A weighing tray stands on four supports, and this is the lowest piece of each. A hardened rocker pin, 20 mm in diameter, pushes it up from below with up to 6.8 kN; the pin enters 8 mm and bears on a hard pad 20.4 mm in diameter and 4 mm thick. With the pin's axis as datum, a 60 mm square tube with 4 mm walls stands centred on top. An M16 stud passes 53 mm outward. It must stop the tray after 1 mm of sideways travel, and nuts with 34.5 mm flanges stop it up and down. An earth strap is fixed from below with M6 at 30 mm outward and 28 mm to the side. The piece may reach 75 mm outward. Four per product make 80 a year, for a dry hall.

The pin's load must spread into the tube's walls, so I use a thick foot: 80 x 20 mm S235 flat bar, sawn to 112 mm. The cup and holes are milled and drilled from below in one set-up, which fixes the stud's play relative to the pin.

The cup is 20.5 mm wide and 12 mm deep, 4 for the pad and 8 for the pin. Above it 8 mm of steel remain, inside the tube. Taken as a beam 56 mm long between the tube's walls, the foot sees 95,200 / 3,967 = 24 MPa beside the cup.

An 18 mm hole gives the stud its 1 mm all round. The foot ends 72 mm outward, so the nut's flange is fully supported. On the other three sides it stands 10 mm beyond the tube, a ledge for the weld. Right through, the earth strap's M6 hole would break this ledge: it would come out at a corner of the tube, 1 mm under the wall (outside radius 8 mm) and otherwise where the weld goes, which would run into the thread. So this hole is blind, drilled 14 mm deep from below and tapped 11 mm; the strap's screw enters 9 mm. It is zinc-plated once the support is welded.

CAD program (CadQuery, mm):

```python
"""Stool foot."""

import cadquery as cq

BASE_OUT = 72
CUP_D = 20.5
STOOL_CUP = 8
PAD_T = 4
STUD_X = 53
STUD_HOLE = 18
STOOL_EARTH = (30, 28)
EARTH_TAP = 11
EARTH_DRILL = 14  # blind, clear of the tube's weld
STOOL_L = 112
STOOL_W = 80
STOOL_T = 20

result = (
    cq.Workplane("XY")
    .moveTo(BASE_OUT - STOOL_L / 2, 0)
    .rect(STOOL_L, STOOL_W)
    .extrude(STOOL_T)
    .pushPoints([(0, 0)])
    .circle(CUP_D / 2)
    .cutBlind(STOOL_CUP + PAD_T)
    .pushPoints([(STUD_X, 0)])
    .circle(STUD_HOLE / 2)
    .cutBlind(STOOL_T)
    .pushPoints([STOOL_EARTH])
    .circle(6 / 2)
    .cutBlind(EARTH_TAP)
    .pushPoints([STOOL_EARTH])
    .circle(5 / 2)
    .cutBlind(EARTH_DRILL)
)
```
